The belt tensioner in a drone's wing tip drive has a plastic roller that needs a fixed bearing to turn on. From the rib's face outward there is a 0.3 mm washer, then the roller, whose 4.0 mm bore runs from 0.5 to 6.1 mm and opens into a recess 6.5 mm across that ends at 8.5 mm. An M2 screw with a head 4 mm across and 1.6 mm high passes through everything, clamps it to a slotted lug, and must not stand out of the recess. The belt presses on the roller with up to 24 N at about 70 rpm, in dry outdoor dust; six bearings a year.

The screw has to clamp hard while the roller stays free, so the clamping force must pass through a sleeve slightly longer than the roller's bore. C360 brass turns cleanly in one chucking and runs well against plastic without oil.

The sleeve is 5.8 mm long under its flange and the bore 5.6 mm, which leaves 0.2 mm of end play however tight the screw is. Its outside is 3.94 mm, for 0.06 mm of clearance. The pressure is 24/(3.94 × 5.6) = 1.1 MPa, which is light.

A flange 5.5 mm across and 0.5 mm thick keeps the roller on and fits inside the 6.5 mm recess. With the washer, its top is at 6.6 mm, so the 1.6 mm screw head ends at 8.2 mm. When the roller lies against the washer, its outer face is at 8.3 mm, so the head stays at least 0.1 mm inside the recess. A 6.0 mm sleeve with a 0.6 mm flange would end the head at 8.5 mm, which is flush only while the roller sits midway in its end play: against the washer, the head would stand out by 0.2 mm. The bore is 2.2 mm to clear the screw, and a 0.3 mm chamfer leads the sleeve into the roller.

The model, in CadQuery:

```python
"""Idler bush, on which the roller turns. z runs outward from the sleeve's end on the washer, 0.3 mm from the rib's face."""

import cadquery as cq

RIB_X = 179
FLANGE_T = 0.8
LANE = 6.4
PULLEY_X, PULLEY_W = RIB_X + 0.5, LANE + 2 * FLANGE_T
BUSH_D = 4
BUSH_BORE = 2.2
WASHER_T = 0.3
IDLER_RECESS = 2.4
BUSH_L = PULLEY_X - RIB_X - WASHER_T + PULLEY_W - IDLER_RECESS  # 0.2 longer than the roller's bore
BUSH = [(BUSH_D / 2 - 0.33, 0), (BUSH_D / 2 - 0.03, 0.3), (BUSH_D / 2 - 0.03, BUSH_L), (2.75, BUSH_L), (2.75, BUSH_L + 0.5)]
profile = BUSH
bore = BUSH_BORE

result = (
    cq.Workplane("XZ")
    .polyline([(bore / 2, profile[0][1]), *profile, (bore / 2, profile[-1][1])])
    .close()
    .revolve(360, (0, 0, 0), (0, 1, 0))
)
```
